We need a short bracket between a rail clip and the long link of a server's cable arm, 100,000 a year.

Datum is the link's pin, at mid-height; the clip's pin is at x = -62, y = 0. Both pins are 4 mm, upright, and held in your part. Link and clip are 32 mm high outside. The clip's back lies 6 mm from its pin on the -y side. The link swings on the +y side, from square to your part to nearly alongside it. Its rounded end reaches 5.7 mm from the pin.

The clip must lock in line with the bracket. It carries a flat spring whose cross bar, 3.4 mm wide and 0.5 thick, lies across the clip's pin, between 6.0 and 6.5 mm from its axis on the -y side, above and below the clip. Your part must hold that bar when in line and carry it when the clip is swung aside with the bar lifted.

The worst load is torsion about x: 3.6 Nm, when the arm's support is unclipped with 2 kg of cable on it.

Torsion settles the sheet. An open channel with about 45 mm of developed width sees 3 × 3,600/(45 × 1.6²) = 94 MPa of shear in 1.6 mm steel, too much for soft sheet, which may yield at 140 MPa in tension and so at 81 in shear. In 1.2 mm it would see 167. So it is 1.6 mm galvanised steel. The grade it is specified in, DX51D, is such soft sheet and misses this load. It must change to S250GD, which yields at 250 MPa in tension and 144 in shear, 1.5 times what it sees. The part is blanked, formed, trimmed and pierced.

The channel is 35.6 mm high outside, which leaves 0.2 mm between its flanges and the parts they embrace. The web runs about 8 mm behind the pins, clear of both neighbours, and carries two embosses 1.5 mm deep to stiffen it. Pin holes are 4.1 mm.

At the clip's end the lugs are 12 mm cams, set 1.2 mm off the pin toward the spring. Each has a notch 3.5 mm wide whose bottom is 5.8 mm from the pin, so the 3.4 mm bar drops in and blocks both directions. Lifted, the bar rides on the cam's rim, which reaches 7.2 mm.

The model, in CadQuery:

```python
"""Outer bracket."""

from math import asin, atan2, cos, degrees, hypot, radians, sin, tan
import cadquery as cq

PLAY = 0.2
PIN_D = 4
PIN_HOLE = PIN_D + 0.1
LINK_H = 32
PIN_BACK = 6  # from the clip's back to its pin; this part's own web lies BRACKET_BACK behind the pins
FORK_LUG = 10
BRACKET_T, BRACKET_BEND = 1.6, 1.3  # the brackets bear the laden arm in torsion while the support is off its rail
BRACKET_H, BRACKET_BACK = LINK_H + 2 * (BRACKET_T + PLAY), PIN_BACK + BRACKET_T + 2 * PLAY
BRACKET_SHORT, BRACKET_FLANGE, KNEE_X, KNEE_R, BOSS_H, BOSS_DEPTH = 6, 7, 13, 12, 22, 1.5
OUTER_BRACKET = (62, -8.5, [(12, 17), (32, 17)])
CAM_D, CAM_OFF = 12, 1.2  # the lugs at the clip's end are cams, which lift the hinge lock and drop it into their notches
CROSS_BAR = 3.4


def polar(r, angle, about=(0, 0)):
    return about[0] + r * cos(radians(angle)), about[1] + r * sin(radians(angle))


def channel(path, start, angle, height, flange, t, r):
    """A channel whose web's outer face follows the path, with the flanges on its left."""
    y, bend = height / 2, r + t
    plane = cq.Plane(origin=(*start, 0), xDir=(*polar(1, angle + 90), 0), normal=(*polar(1, angle), 0))
    return (
        cq.Workplane(plane)
        .moveTo(flange, y)
        .lineTo(bend, y)
        .tangentArcPoint((0, y - bend), relative=False)
        .lineTo(0, bend - y)
        .tangentArcPoint((bend, -y), relative=False)
        .lineTo(flange, -y)
        .lineTo(flange, t - y)
        .lineTo(bend, t - y)
        .tangentArcPoint((t, bend - y), relative=False)
        .lineTo(t, y - bend)
        .tangentArcPoint((bend, y - t), relative=False)
        .lineTo(flange, y - t)
        .close()
        .sweep(path)
    )


def lug(eye, d, foot, foot_d=1.6):
    """A hinge lug that is round at its eye and tapers to a foot on the flange."""
    run = (foot[0] - eye[0], foot[1] - eye[1])
    toward, side = degrees(atan2(run[1], run[0])), 90 - degrees(asin((d - foot_d) / 2 / hypot(*run)))
    return (
        cq.Workplane("XY", origin=(0, 0, -BRACKET_H / 2))
        .moveTo(*polar(foot_d / 2, toward + side, foot))
        .lineTo(*polar(d / 2, toward + side, eye))
        .threePointArc(polar(d / 2, toward + 180, eye), polar(d / 2, toward - side, eye))
        .lineTo(*polar(foot_d / 2, toward - side, foot))
        .close()
        .extrude(BRACKET_T)
    )


def web_plane(point, angle=0):
    """A web's outer face at this point; z points through the sheet."""
    return cq.Plane(origin=(*point, 0), xDir=(*polar(1, angle), 0), normal=(*polar(1, angle + 90), 0))


def dent(plane, length, height, r, depth, through=0):
    """The hollow of an emboss in a web or, through a sheet so thick, the swelling on its far side."""
    grow = through * tan(radians(22.5))
    top = grow - depth  # the walls lean at 45 degrees
    base_face = cq.Sketch().rect(length + 2 * grow, height + 2 * grow).vertices().fillet(r + grow)
    top_face = cq.Sketch().rect(length + 2 * top, height + 2 * top).vertices().fillet(r + top)
    return (
        cq.Workplane(plane)
        .workplane(offset=through)
        .placeSketch(base_face, top_face.moved(cq.Location(cq.Vector(0, 0, depth))))
        .loft()
    )


def make_bracket(length, knee, bosses):
    # Corners of the web from the clip's end to the link's, whose pin is the origin
    lean = degrees(asin(BRACKET_BACK / hypot(KNEE_X, knee)) + atan2(knee, KNEE_X))
    start, corner, end = (BRACKET_SHORT - length, -BRACKET_BACK), (-KNEE_X, knee), polar(BRACKET_BACK, -90 - lean)
    angle = degrees(atan2(knee + BRACKET_BACK, length - BRACKET_SHORT - KNEE_X))
    setback = KNEE_R * tan(radians(-lean - angle) / 2)
    path = (
        cq.Workplane("XY")
        .moveTo(*start)
        .lineTo(*polar(-setback, angle, corner))
        .tangentArcPoint(polar(setback, -lean, corner), relative=False)
        .lineTo(*end)
        .wire()
    )
    bracket = channel(path, start, angle, BRACKET_H, BRACKET_FLANGE, BRACKET_T, BRACKET_BEND)

    # The lugs' feet are just inside the flanges' edges
    link_foot = polar(BRACKET_FLANGE - 1, 90 - lean, polar(-KNEE_X, -lean, end))
    cam_foot = polar(BRACKET_FLANGE - 1, 90 + angle, polar(KNEE_X, angle, start))
    notch = (
        cq.Workplane("XY", origin=(0, 0, -BRACKET_H / 2))
        .center(-length, PLAY - PIN_BACK - CAM_D / 2)
        .rect(CROSS_BAR + 0.1, CAM_D)
        .extrude(BRACKET_T)
    )
    link_lug = lug((0, 0), FORK_LUG, link_foot)
    cam = lug((-length, -CAM_OFF), CAM_D, cam_foot).cut(notch)
    for part in (link_lug, cam):
        bracket = bracket.union(part).union(part.translate((0, 0, BRACKET_H - BRACKET_T)))

    for s, w in bosses:
        boss = (web_plane(polar(-s, angle, corner), angle), w, BOSS_H, min(w / 2 - 0.5, 5), BOSS_DEPTH)
        bracket = bracket.union(dent(*boss, BRACKET_T)).cut(dent(*boss))

    pins = cq.Workplane("XY").pushPoints([(0, 0), (-length, 0)]).circle(PIN_HOLE / 2).extrude(BRACKET_H, both=True)
    return bracket.cut(pins)


result = make_bracket(*OUTER_BRACKET)
```
